In the spout of an acid dispenser, a quarter-turn plug sends liquid to the nozzle or back to the bottle. This body holds the plug and joins the lines. Distances run outward from the bottle's axis, heights upward from its rim.

- Plug: upright at 57 mm, sealing lands 8.06 mm in diameter, flange below height 11, lever from 45.5. Ports: pump at 24.5 and return at 15 on the bottle side, spout at 36.5 opposite.
- Pump spigot: 7.08 mm, ending at 44 mm. A clip from above enters its groove at 34 to 36 mm, root 5.4 mm.
- Return tube: 5 mm outside, ending at 51 mm.
- Discharge tube: 4 mm outside, starting at 63.5 mm, gripped by an M8 x 1 nut with a 10° cone.
- Tether: a 1.8 mm cross pin at 65 mm, height 16, sliding 3 mm outward; its lug is 2.2 mm thick.

The housing locates the upright in an 11.6 mm bore. Overload is 2.5 bar. Concentrated acids, peroxide, 15 to 40 °C, no metals. 3,000 a year.

Three lines at three heights, a plug and a tether would be slow to machine from solid. PFA withstands the acids and can be melt moulded, so I mould the body with core pins from three sides, then ream the two bores with the closest fits.

The barrel is 11.5 mm outside and 8 mm inside, which makes the plug's lands 0.06 mm tight. Its 1.75 mm wall sees 0.25 x 4 / 1.75 = 0.57 MPa at overload. The foot is opened to 8.4 mm to lead the plug in.

The pump socket is reamed to 7 mm, 0.08 mm tight on the spigot. Slots 2.1 mm wide on both sides let the clip reach the groove. The tube sockets are 4.8 and 3.8 mm, each 0.2 mm tight.

The threaded nose ends in a 10° cone with only 0.5 mm of wall at its tip, thin enough for the nut to close it on the tube. A 2 mm web ties the two bottle-side branches together. Two slotted cheeks, 1.6 mm thick, carry the tether's pin.

The part in FreeCAD (millimetres):

```python
"""Recirculation body. X = 0 is the plug's axis, 57 mm out from the bottle's; Z = 0 is the bottle's rim."""

import FreeCAD as App
import Part
from FreeCAD import Vector
from math import radians, tan

WALL = 2
HOSE_TIGHT = 0.2
LEAD = 0.4
LEAD_ANGLE = 30
PORT_Z = 24.5
RETURN_Z = 15
SPOUT_Z = 36.5
PASSAGE = 2.5
SPIGOT_D, SPIGOT_END, CLIP_X, CLIP_T, CLIP_ROOT = 7, 44, 34, 2, 5.4
LEVER_X = 57
BARREL_D, BARREL_Z, BARREL_TOP, PLUG_D = 11.5, 11, 43, 8
SOCKET_D, SOCKET_X, SOCKET_TO = 11, 31.5, 44.6
LINK_D = 5
LINK_MOUTH = 42.5
LINK_TO = 51.5
NOSE_M = 8
NOSE_FROM = 63.5
NOSE_CONE = 73
NOSE_END = 76
HOSE_D = 4
TETHER_Z = 16
PIVOT_X = 65
PIVOT_D = 1.8
PIVOT_SLIDE = 3
CHEEK_GAP = 2.6
CHEEK_T = 1.6
CHEEK_H = 5.2

X_DIR = Vector(1, 0, 0)
Z_DIR = Vector(0, 0, 1)


def rod(d, start, end, origin=Vector(0, 0, 0), axis=Z_DIR, taper=0):
    """A round bar or hole along the axis; with taper it narrows toward its end."""
    length = abs(end - start)
    base = origin + axis * start
    way = axis * (1 if end > start else -1)
    if taper:
        return Part.makeCone(d / 2, d / 2 - length * tan(radians(taper)), length, base, way)
    return Part.makeCylinder(d / 2, length, base, way)


def lead_in(d, origin, axis=Z_DIR, lead=LEAD):
    """The cone at the mouth of a socket."""
    return rod(d + 2 * lead, 0, lead / tan(radians(LEAD_ANGLE)), origin, axis, LEAD_ANGLE)


def rod_x(d, start, end, z, taper=0):
    """A rod along X at height z, with X counted from the bottle's axis."""
    return rod(d, start, end, Vector(-LEVER_X, 0, z), X_DIR, taper)


def gap_outline(x, inset=0):
    """The rectangle between the tether's cheeks, across X."""
    y = (CHEEK_GAP + 0.2) / 2 - inset
    h = (CHEEK_H + 1) / 2 - inset
    return Part.makePolygon([Vector(x, -y, TETHER_Z - h), Vector(x, y, TETHER_Z - h),
                             Vector(x, y, TETHER_Z + h), Vector(x, -y, TETHER_Z + h),
                             Vector(x, -y, TETHER_Z - h)])


def recirculation_ports(way, stock=0):
    """The sockets and passages on the bottle's side (-1) or the spout's side (1)."""
    link, hose = LINK_D - HOSE_TIGHT, HOSE_D - HOSE_TIGHT
    if way < 0:
        holes = [(PORT_Z, SPIGOT_D - stock, SOCKET_X, SOCKET_TO), (PORT_Z, PASSAGE, SOCKET_X, LEVER_X), (RETURN_Z, link + 2 * LEAD, SOCKET_X, LINK_MOUTH),
                 (RETURN_Z, link, SOCKET_X, LINK_TO), (RETURN_Z, PASSAGE, SOCKET_X, LEVER_X)]
    else:
        holes = [(SPOUT_Z, hose, NOSE_END, NOSE_FROM), (SPOUT_Z, PASSAGE, NOSE_END, LEVER_X)]
    ports = [rod_x(d, start, end, z) for z, d, start, end in holes]
    if way < 0:
        ports.append(rod_x(SPIGOT_D - stock, SOCKET_TO, SOCKET_TO + 1.5, PORT_Z, 59))
        ports.append(lead_in(link, Vector(LINK_MOUTH - LEVER_X, 0, RETURN_Z), X_DIR))
    else:
        ports.append(lead_in(hose, Vector(NOSE_END - LEVER_X, 0, SPOUT_Z), X_DIR * -1, 0.25))
        # The gap between the cheeks narrows toward the barrel
        mouth, root = NOSE_END - LEVER_X, BARREL_D / 2 + 0.2
        inset = (mouth - root) * tan(radians(0.6))
        ports.append(Part.makeLoft([gap_outline(mouth), gap_outline(root, inset)], True, True))
    return ports


stock = 0

# A barrel with two sockets toward the bottle's axis, and a nose and the tether's two slotted cheeks toward the spout
barrel = rod(BARREL_D, BARREL_Z, BARREL_TOP)
bars = [rod_x(d, start, end, z) for z, d, start, end in
        ((PORT_Z, SOCKET_D, SOCKET_X, SOCKET_TO + 1.8), (PORT_Z, 7, SPIGOT_END, LEVER_X), (RETURN_Z, 7.6, LINK_MOUTH, LEVER_X),
         (SPOUT_Z, NOSE_M, LEVER_X, NOSE_CONE))]
bars.append(rod_x(6.4, NOSE_CONE, NOSE_END, SPOUT_Z, 10))
bars.append(Part.makeBox(LEVER_X - LINK_MOUTH, WALL, PORT_Z - RETURN_Z,
                         Vector(LINK_MOUTH - LEVER_X, -WALL / 2, RETURN_Z)))
body = barrel.multiFuse(bars).removeSplitter()

for side in (-1, 1):
    centre = Vector(CLIP_X + CLIP_T / 2 - LEVER_X, side * (CLIP_ROOT / 2 + 1.5), PORT_Z)
    size = Vector(CLIP_T + 0.1, 4, SOCKET_D)
    body = body.cut(Part.makeBox(size.x, size.y, size.z, centre - size * 0.5))

# The cheeks: square toward the barrel, round at the far end, with a slot for the pivot
y = CHEEK_GAP / 2 + CHEEK_T
near, far = PIVOT_X - LEVER_X, PIVOT_X + PIVOT_SLIDE - LEVER_X
back = PIVOT_SLIDE / 2
r = CHEEK_H / 2
a, b = Vector(back, -y, TETHER_Z - r), Vector(far, -y, TETHER_Z - r)
c, d = Vector(far, -y, TETHER_Z + r), Vector(back, -y, TETHER_Z + r)
outline = Part.Wire([
    Part.LineSegment(a, b).toShape(),
    Part.Arc(b, Vector(far + r, -y, TETHER_Z), c).toShape(),
    Part.LineSegment(c, d).toShape(),
    Part.LineSegment(d, a).toShape(),
])
r = (PIVOT_D + 0.3) / 2
a, b = Vector(near, -y, TETHER_Z - r), Vector(far, -y, TETHER_Z - r)
c, d = Vector(far, -y, TETHER_Z + r), Vector(near, -y, TETHER_Z + r)
slot = Part.Wire([
    Part.LineSegment(a, b).toShape(),
    Part.Arc(b, Vector(far + r, -y, TETHER_Z), c).toShape(),
    Part.LineSegment(c, d).toShape(),
    Part.Arc(d, Vector(near - r, -y, TETHER_Z), a).toShape(),
])
thickness = Vector(0, 2 * y, 0)
cheeks = Part.Face(outline).extrude(thickness).cut(Part.Face(slot).extrude(thickness))
body = body.fuse(cheeks).removeSplitter()

for port in recirculation_ports(-1, stock) + recirculation_ports(1):
    body = body.cut(port)
body = body.cut(rod(PLUG_D - stock, BARREL_Z, BARREL_TOP, taper=0.6 if stock else 0))
body = body.cut(lead_in(PLUG_D - LEAD, Vector(0, 0, BARREL_Z)))

result = body.removeSplitter()
Part.show(result)
```
